A vertical pipe stands on a high-vacuum pump, Ø70 outside with a 3 mm wall. It has a round side opening, Ø38. Your part leads from there to a valve with a KF40 flange.

Take the pipe's axis as datum: the sealing face stands upright, 61 mm from it, on the axis of the opening. The standard flange is Ø55 with a recess of 41.2 × 2.5 and a 15° back for the clamp, which reaches 7 mm behind the face.

The valve hangs on this port, and its handwheel is turned with 1.5 N m. Inside is vacuum down to 0.0044 Pa, outside is air; the pump is baked at 100 °C. One a system, 100 a year.

High vacuum and bake-out call for a metal that outgasses little and welds to the pipe: stainless 304. Flange and neck are turned from one bar, so there is one weld instead of two.

The bore is 38 mm, equal to the pipe's opening, and leaves no step in the gas path. The neck is 43 outside. Its 2.5 mm wall is close to the pipe's 3 mm, so both edges melt alike in the weld. The handwheel's 1.5 N m twists that section with only 0.25 MPa.

The inner end is coped to the Ø70 pipe. From the sealing face the part is therefore 26 mm long on its shortest line and 33 at its sides, and sits on the pipe all round. Behind the clamp about 19 mm of neck stays free for the torch. The part is pickled after welding.

The part in build123d (millimetres):

```python
"""Riser port. The sealing face lies at z = 0 and looks along +z; the pipe's axis runs along x at z = -61."""

from math import radians, tan
from build123d import *

KF = {16: (30, 17.2), 25: (40, 26.2), 40: (55, 41.2)}  # ISO 2861 flanges: outside, recess
KF_TUBE = {16: 20, 25: 28, 40: 43}
KF_RIM = 3
KF_RECESS = 2.5
KF_TAPER = 15
RISER_D = 70
SIDE_PORT_REACH = 61
BORE_40 = 38
CUT = Mode.SUBTRACT
UP = (Align.CENTER, Align.CENTER, Align.MIN)
WAYS = {"+x": ((0, 1, 0), (1, 0, 0)), "-x": ((0, -1, 0), (-1, 0, 0)), "+y": ((-1, 0, 0), (0, 1, 0)),
        "-y": ((1, 0, 0), (0, -1, 0)), "+z": ((1, 0, 0), (0, 0, 1)), "-z": ((1, 0, 0), (0, 0, -1))}
HERE = [Location()]


def spot(x=0, y=0, z=0, way="+z"):
    """A place whose z points along way; on upright faces its y points up."""
    return Location(Plane((x, y, z), *WAYS[way]))


def on(frames, places):
    """Each of the places, taken in each of the frames."""
    frames = frames if isinstance(frames, list) else [frames]
    return [f * p for f in frames for p in (places if isinstance(places, list) else [places])]


def rod(d, z0, z1, at=HERE, mode=Mode.ADD):
    with Locations(*on(at, Pos(0, 0, z0))):
        Cylinder(d / 2, z1 - z0, align=UP, mode=mode)


def bore(d, z0, z1, at=HERE):
    rod(d, z0, z1, at, CUT)


def outline_of(points):
    """A face through points (u, v), or (u, v, radius) for a rounded corner."""
    with BuildSketch() as outline:
        with BuildLine():
            Polyline(*[p[:2] for p in points], close=True)
        make_face()
        for u, v, radius in (p for p in points if len(p) == 3):
            fillet(outline.vertices().sort_by_distance((u, v, 0))[0], radius)
    return outline.face()


def turned(points, at=HERE, mode=Mode.ADD):
    """Revolves the profile (diameter, z) about z."""
    profile = Plane.XZ * outline_of([(p[0] / 2, *p[1:]) for p in points])
    with Locations(*on(at, HERE)):
        add(Solid.revolve(profile, 360, Axis.Z), mode=mode)


def kf_flange(size, inside, length, at=HERE):
    """A KF flange with its face at z = 0, on a neck that runs down to -length."""
    (outside, recess), neck = KF[size], KF_TUBE[size]
    root = KF_RIM + (outside - neck) / 2 * tan(radians(KF_TAPER))
    turned([(inside, -length), (neck, -length), (neck, -root), (outside, -KF_RIM), (outside, 0), (recess, 0),
            (recess, -KF_RECESS), (inside, -KF_RECESS)], at)


size = 40
inside = BORE_40
reach = SIDE_PORT_REACH
host = RISER_D

with BuildPart() as p:
    kf_flange(size, inside, reach)
    bore(host, -host, host, spot(z=-reach, way="+x"))

result = p.part
```
